The first segment of a robot finger is split lengthwise, and this half closes over a motor and a gear. Measure outward from the split face, and forward from the knuckle. Pulleys at 30.5 and 55 mm forward stand 2.65 mm out, joined by a belt; a 16 x 21 mm circuit board lies over it. Flat leads reach the board from the knuckle and, 35 mm forward, from the palm side. At 55 mm forward is the middle joint: a fixed wire pulley with a 6 mm flatted bore lies from 4 to 5.9 mm out and passes on 0.25 Nm, and the next segment's bearing, 5 mm bore, from 6.1 to 8.1 mm. That segment swings with an 8 mm radius outside the 4 mm level. The next finger is 11 mm out. When the finger bends and spreads, a knuckle belt comes close to the palm-side heel. A hundred a year, handled daily.

This is a lid, a gear guard and half a hinge at once, so I mill it from 7075-T6 and not from plastic. Outline and pockets are cut from the split face, then the stub and rounded flank from outside.

The belt's pocket is 3 mm deep and clears the pulleys by 0.35 mm. The board's pocket goes to 6.1 mm and leaves a 2 mm wall, relieved by 0.5 mm so that the board rests only on its rim; where the flank rounds off, 1.3 mm is left.

From 46.5 mm forward the cover steps down to 4 mm, which clears the swinging segment by 0.5 mm. There a stub stands out in one piece with it: 6 mm with two flats to hold the wire pulley, then 5 mm for the bearing. The heel is cut back 1.8 mm for the knuckle's belt. Two M1.6 screws with sunk heads close the lid.

The part in build123d (millimetres):

```python
"""Phalanx cover. Shuts the third motor and gear into their seats, and hides their belt and board.

z runs forward from the knuckle and y out of the finger's back; the split face is at x = -3.9, and outward is -x.
"""

from typing import NamedTuple
from build123d import *

SLIP = 0.04
FLATS = 0.9
PITCH = {1.6: 0.35, 2: 0.4, 2.5: 0.45, 3: 0.5, 4: 0.7, 5: 0.8, 6: 1, 8: 1.25, 10: 1.5, 12: 1, 20: 1.5}  # the last two are fine threads
CLEAR = {1.6: 1.8, 2: 2.2, 2.5: 2.7, 3: 3.2, 4: 4.3, 5: 5.5, 6: 6.6, 8: 9, 10: 11}
PHALANX = (55, 25, 25)
FINGER_WIDE = 24
FINGER_ROUND = 6
YOKE_OUTSIDE = 8
YOKE_TOP = 11
BELT_ROOM = 3
LEAD_NOTCH = 35
HEEL_RELIEF = 1.8  # the phalanx cover passes the output belt when the finger is bent and spread
SPLIT_X = -3.9
BARREL_X = (-7.9, 9.5)
STEP_Z = 46.5
CHEEK_X = 10
WIRE_HUB = 6
FINGER_BOARD = (16, 21)
ON_FLOOR = (Align.CENTER, Align.CENTER, Align.MIN)
HANGING = (Align.CENTER, Align.CENTER, Align.MAX)


class Holes(NamedTuple):
    """Holes of one kind. Each place lies on the work with its z pointing out."""
    at: list
    d: float
    depth: float
    tap: float = 0  # depth of the thread
    sink: float = 0  # diameter of the countersink
    spot: tuple = ()  # diameter and height of the counterbore above the place
    ream: bool = False


def drill(*kinds):
    """Cuts the holes into the part that is being built."""
    for h in kinds:
        r, core = h.d / 2, (h.d - PITCH[h.d]) / 2 if h.tap else h.d / 2
        mouth = max(h.sink / 2, r)
        top = [(0, h.spot[1]), (h.spot[0] / 2, h.spot[1]), (h.spot[0] / 2, 0)] if h.spot else [(0, 0.3), (mouth, 0.3)]
        wall = [(mouth, 0), (r, r - mouth)] if h.sink else [(r, 0)]
        wall += [(r, -h.tap), (core, -h.tap)] if h.tap else []
        tool = Solid.revolve(Face(Wire.make_polygon([(x, 0, z) for x, z in (*top, *wall, (core, -h.depth), (0, -h.depth - 0.6 * core))])), 360, Axis.Z)
        with Locations(*h.at):
            add(tool, mode=Mode.SUBTRACT)


def post(at, d, height, mode=Mode.ADD):
    """Cylinders that stand on the places, or hang from them if the height is negative."""
    with Locations(*at):
        Cylinder(d / 2, abs(height), align=ON_FLOOR if height > 0 else HANGING, mode=mode)


def block(x, y, z, mode=Mode.ADD):
    with Locations((min(x), min(y), min(z))):
        Box(*(abs(b - a) for a, b in (x, y, z)), align=Align.MIN, mode=mode)


def flatted_bore(d, less=0):
    with BuildSketch() as bore:
        Circle((d - less) / 2)
        Rectangle(FLATS * d - less, d, mode=Mode.INTERSECT)
    return bore.sketch


def outline(*corners, mode=Mode.ADD):
    """A polygon in the sketch that is being built; a third number rounds that corner."""
    flat = [c[:2] for c in corners]
    clockwise = sum(a[0] * b[1] - a[1] * b[0] for a, b in zip(flat, [*flat[1:], flat[0]])) < 0
    face = Face(Wire.make_polygon(flat[::-1] if clockwise else flat))
    for x, y, radius in (c for c in corners if len(c) > 2):
        face = face.fillet_2d(radius, [face.vertices().sort_by_distance((x, y, 0))[0]])
    add(face, mode=mode)


def across(x, y=0, z=0, side=1):
    """A place whose z runs along the finger's x axis, toward that side."""
    return Location(Plane((x, y, z), x_dir=(0, 1, 0), z_dir=(side, 0, 0)))


COVER_SEATS = [across(-9.9, y, z, -1) for y, z in ((6.5, 14.5), (-7.2, 43))]


def phalanx_blank(x0, x1, relief=0):
    """The first phalanx between two planes: a hood over the knuckle, rounded flanks, and the barrel of the middle joint."""
    half = FINGER_WIDE / 2
    with BuildSketch(Plane.YZ.offset(x0)) as side:
        outline((-half, YOKE_TOP + relief, 2), (YOKE_OUTSIDE + 1.8, YOKE_TOP, 2.1), (YOKE_OUTSIDE + 1.8, -2), (half, -2, 1.5), (half, PHALANX[0]), (-half, PHALANX[0]))
        with Locations((0, PHALANX[0])):
            Circle(half)
    extrude(side.sketch, x1 - x0)
    round_flanks(FINGER_WIDE)
    for x in ((-half, BARREL_X[0]), (BARREL_X[1], half)):
        block(x, (-half, half), (STEP_Z, PHALANX[0] + half), Mode.SUBTRACT)


def round_flanks(thick):
    with BuildSketch(Plane.XY.offset(-10)) as section:
        RectangleRounded(FINGER_WIDE, thick, FINGER_ROUND)
    extrude(section.sketch, 80, mode=Mode.INTERSECT)


COVER_FLOOR, BOARD_RELIEF, FINGER_BOARD_AT = -10, 0.5, 28.7


def pulley_stub(z, long):
    """The seat of a wire pulley, with two flats."""
    extrude(across(BARREL_X[0], 0, z, -1) * flatted_bore(WIRE_HUB, SLIP), long)


def phalanx_cover_holes():
    return [Holes(COVER_SEATS, CLEAR[1.6], 6.5, spot=(3.3, 3))]


with BuildPart() as part:
    phalanx_blank(-FINGER_WIDE / 2, SPLIT_X, HEEL_RELIEF)
    pulley_stub(PHALANX[0], CHEEK_X + BARREL_X[0])
    post([across(BARREL_X[0], 0, PHALANX[0], -1)], 5 - SLIP, FINGER_WIDE / 2 + BARREL_X[0])
    with BuildSketch(Plane.YZ.offset(SPLIT_X)):
        outline((-2.5, 5), (2.5, 5), (5.6, PHALANX[0]), (-5.6, PHALANX[0]))
        with Locations((0, PHALANX[0])):
            Circle(5.6)
        with Locations((-FINGER_WIDE / 2, LEAD_NOTCH)):
            Rectangle(FINGER_WIDE, 4.6)
    extrude(amount=-BELT_ROOM, mode=Mode.SUBTRACT)
    with BuildSketch(Plane.YZ.offset(SPLIT_X)):
        with Locations((0, FINGER_BOARD_AT)):
            RectangleRounded(FINGER_BOARD[0] + 0.6, FINGER_BOARD[1] + 0.6, 2.2)
    extrude(amount=COVER_FLOOR - SPLIT_X, mode=Mode.SUBTRACT)
    with BuildSketch(Plane.YZ.offset(COVER_FLOOR)):  # the board lies on its rim only
        with Locations((0, FINGER_BOARD_AT)):
            RectangleRounded(FINGER_BOARD[0] - 1.2, FINGER_BOARD[1] - 1.2, 2.2)
    extrude(amount=-BOARD_RELIEF, mode=Mode.SUBTRACT)
    drill(*phalanx_cover_holes())

result = part.part
```
